The small drive in a prosthetic hand needs a cover over the rear of its motor, removable by hand for access to the terminals. Measure from the shoulder on the drive housing, outward.

The housing's neck has an M27 × 1 male thread from 2.0 to 7.3 mm, where the neck ends; its shoulder is 28 mm across. Two live motor terminals stand out to 8.6 mm. They must not short, even if the cover is knocked. The leads leave through a slot in the neck, so the cover need not pass them.

It carries no working load, only grip and knocks through a glove, which it must not cut. 200 are wanted per year.

Live terminals decide the material: acetal insulates, so the floor can lie at 9.1 mm, only 0.5 mm beyond them. At 200 a year it is turned from bar, and the grip flutes are milled.

The cap is 11.4 mm long with a 2.3 mm floor. Its open end seats on the housing's shoulder. The M27 × 1 thread runs to within 2 mm of the floor, where a 27.3 mm relief gives the threading tool room to run out.

Outside it is 32.4 mm across, a 2.7 mm wall over the thread. Thirty flutes, 0.3 mm deep, give fingers a hold for unscrewing and still leave 2.4 mm. The closed end falls away in four short cones from 32.4 to 12 mm, so no sharp edge meets the glove.

The part in FreeCAD (millimetres):

```python
"""Motor cap. The housing's shoulder lies at z = -24.2, and outward is -Z."""

import FreeCAD as App
import Part
from FreeCAD import Vector

CAP_X = -35.6
NECK_X = -24.2
CAP_D = 32.4
CAP_WALL = 2.3
CAP_CROWN = ((12, 0), (24, 0.7), (29.6, 1.8), (31.8, 3.6), (32.4, 5.5))
CAP_THREAD = 27
CAP_RIBS, FLUTE_D, FLUTE_DEPTH = 30, 5, 0.3
RELIEF_W = 2


def half_section(*corners):
    """The section of a turned piece through (diameter, z) corners; a third figure is the corner's chamfer."""
    points, cut = [Vector(corner[0] / 2, 0, corner[1]) for corner in corners], []
    for before, here, after, corner in zip(points[-1:] + points, points, points[1:] + points[:1], corners):
        cut += [here + (other - here).normalize() * corner[2] for other in (before, after)] if len(corner) > 2 else [here]
    return Part.Face(Part.makePolygon(cut + cut[:1]))


floor, relief = CAP_X + CAP_WALL, CAP_THREAD + 0.3
part = half_section((0, CAP_X), *((d, CAP_X + drop) for d, drop in CAP_CROWN), (CAP_D, NECK_X, 0.4), (CAP_THREAD, NECK_X), (CAP_THREAD, floor + RELIEF_W),
                    (relief, floor + RELIEF_W), (relief, floor), (0, floor)).revolve(Vector(0, 0, 0), Vector(0, 0, 1), 360)

flute = Part.makeCylinder(FLUTE_D / 2, NECK_X - CAP_X, Vector((CAP_D + FLUTE_D) / 2 - FLUTE_DEPTH, 0, CAP_X))
flutes = [flute.rotated(Vector(0, 0, 0), Vector(0, 0, 1), i * 360 / CAP_RIBS) for i in range(CAP_RIBS)]

result = part.cut(flutes)
Part.show(result)
```
